At the back of a robotic mower's charging slot, this block holds the infrared receiver that guides the mower into its dock. Its datum is the middle of the slot's back wall, with y up and z out toward the dock. The back wall is 72 × 23 mm and the slot about 27.5 mm deep; 2.9 mm screws enter posts behind it at x ±28, and live contacts stand from x 40 outward on both sides. The receiver is 6 mm across and 9.5 mm long with a 7.5 mm collar at its rear, comes in from behind at y 4, where the wall has an 8 mm hole for its collar, is glued in and looks straight out. The dock may knock the block at each visit, in rain and dirt; 60,000 a year.

The block is knocked often and must not conduct, so I mould it in glass-filled nylon.

It rises in steps: two ears 3 mm thick for the screws, a middle 44 × 20 mm up to z 7, and a smaller step up to z 10. It is hollow from behind, with walls of about 2.5 mm, so it doesn't sink where it is thick.

A tube runs through the middle for the receiver. The receiver's collar stops against the back, so it can't be pulled out forward. A small raised ring brings the tube's mouth to z 11. The receiver ends at 9.5, so it sits 1.5 mm back and the dock touches the nylon first.

Round collars stand about the screw heads. The ears end at x 33, which leaves 7 mm to the contacts.

The part in CadQuery (millimetres):

```python
"""Charging block. The origin is the middle of the slot's back wall; y points up, z out toward the dock.

SLOT_Z and the second figures of DOCK_SCREWS and DOCK_EYE are heights over the ground.
"""

import math
import cadquery as cq

DRAFT = 1  # degrees
SMALL = dict(boss=6.5, pilot=2.3, clear=3.2, well=7.5)
SLOT_Z = 139
PROBE_D = 6
DOCK_SCREWS = [(28, SLOT_Z), (-28, SLOT_Z)]
DOCK_EYE = (0, 143)


def slope(degrees):
    return math.tan(math.radians(degrees))


def boss(d, root, tip, at=(0, 0), draft=DRAFT):
    """A drafted round, d across at its tip."""
    height = abs(tip - root)
    wide, narrow = d / 2 + height * slope(draft), d / 2
    bottom, top = (wide, narrow) if tip > root else (narrow, wide)
    return cq.Solid.makeCone(bottom, top, height, cq.Vector(at[0], at[1], min(root, tip)))


def pad(x0, x1, y0, y1, root, tip, r, draft=DRAFT):
    """A drafted block with rounded corners, of the given size at its tip."""
    grow = abs(tip - root) * slope(draft)
    width, height = x1 - x0, y1 - y0
    base = cq.Sketch().rect(width + 2 * grow, height + 2 * grow).vertices().fillet(r + grow)
    end = cq.Sketch().rect(width, height).vertices().fillet(r)
    return (
        cq.Workplane("XY", origin=((x0 + x1) / 2, (y0 + y1) / 2, root))
        .placeSketch(base, end.moved(cq.Location(cq.Vector(0, 0, tip - root))))
        .loft(ruled=True)
    )


holes = [(x, z - SLOT_Z) for x, z in DOCK_SCREWS]
eye = (DOCK_EYE[0], DOCK_EYE[1] - SLOT_Z)

part = (
    pad(-33, 33, -5.5, 5.5, 0, 3, 3)
    .union(pad(-22, 22, -10, 10, 0, 7, 2))
    .union(pad(-11, 11, -8, 9, 7, 10, 2))
    .cut(pad(-19.5, 19.5, -7.5, 7.5, -1, 4.5, 1))
    .cut(pad(-8.5, 8.5, -5.5, 6.5, 4, 7.5, 1))
    .union(boss(9, 8, 0, eye))
    .union(boss(8.6, 10, 11, eye))
)
for at in holes:
    part = part.union(boss(8.6, 3, 5, at)).cut(boss(6, 6, 3, at))

result = (
    part
    .cut(cq.Workplane("XY").pushPoints(holes).circle(SMALL["clear"] / 2).extrude(20, both=True))
    .cut(boss(PROBE_D + 0.1, 11, 0, eye, 0.5))
)
```
